On our cleaning robot a small gearmotor raises the squeegee by 20 mm in half a turn. This note is for the lever on its shaft.

The shaft is 6 mm in diameter, with a flat 2.5 from its axis, and is the datum. The squeegee hangs by the level upper edge of a slot, 18 wide and 25 high, in an upright 3 mm sheet; a bought 5 x 12 dowel runs under that edge. The sheet's near face is 10 from the plate that carries the motor. An M3 screw head stands 2.4 proud of that plate, 12.7 from the shaft's axis, and the lever sweeps over it.

Weight and springs load the dowel with up to 30 N. If the squeegee jams, the motor stalls at 2.5 N m. It works in damp air, a few times an hour. 3,000 a year are needed.

Twenty millimetres of lift in half a turn means a throw of 10. At stall the dowel then carries 2.5 / 0.010 = 250 N with the lever level. The slot's edge stays level, so the arm shrinks and the force grows toward both ends of the half turn: it is 500 N at 60 degrees from level. The lever can be small, but its holes must be true, and the motor must be held back, as shown below.

I cut it from 6 mm mild steel by laser, ream both bores in a jig and zinc plate it with the bores masked. Six millimetres fit between the screw head and the slotted sheet, which are 7.6 apart. Half the dowel's length is pressed in; the other 6 mm reach through the sheet. Its bore is 4.98, for the press fit, and at stall with the lever level it sees 250 / (5 x 6) = 8 MPa on average, and about 54 MPa at its edge, as the load acts 5.5 mm from the lever's middle.

At about 1,080 N that edge reaches the 235 MPa at which mild steel yields. A stall at 2.5 N m can do this where the arm is under 2.3 mm, in the last 0.3 mm of travel at each end. So I ask the designer of the motor's controller to limit its current to what gives 1 N m at the shaft; raising the squeegee takes only 30 x 0.010 = 0.3 N m. That leaves the last 0.04 mm, which is less than the shaft and the sheet give under such a force. The lever is drawn for this limit and relies on it.

The outline is a plain slot shape, 28 x 18, with 4.5 mm of steel between the bores. An M3 set screw comes in from the side onto the shaft's flat. The 18 mm width gives it 6 mm of thread. At 2.5 N m it would have to hold 2.5 / 0.003 = 833 N at the shaft's rim, which is about all that an M3 set screw can and leaves no margin; with the motor limited to 1 N m it is 333 N.

The part in OpenSCAD (millimetres):

```openscad
// Crank.

$fn = 96;

eps = 0.01;
PLATE = 6;
CRANK_R = 10;
CRANK_HUB = 18;
CRANK_BORES = [6, 4.98];

module slot(length, d) {
    hull()
        for (side = [-1, 1])
            translate([side * (length - d) / 2, 0])
                circle(d = d);
}

module bore(x, d) {
    translate([x, 0, -eps])
        cylinder(d = d, h = PLATE + 2 * eps);
}

module crank() {
    difference() {
        linear_extrude(PLATE)
            translate([CRANK_R / 2 - 1, 0])
                slot(CRANK_R + CRANK_HUB, CRANK_HUB);
        bore(0, CRANK_BORES[0]);
        bore(CRANK_R, CRANK_BORES[1]);
        // Set screw hole, from the shaft bore out through the side
        translate([0, 0, PLATE / 2])
            rotate([-90, 0, 0])
                cylinder(d = 3, h = 10);
    }
}

crank();
```
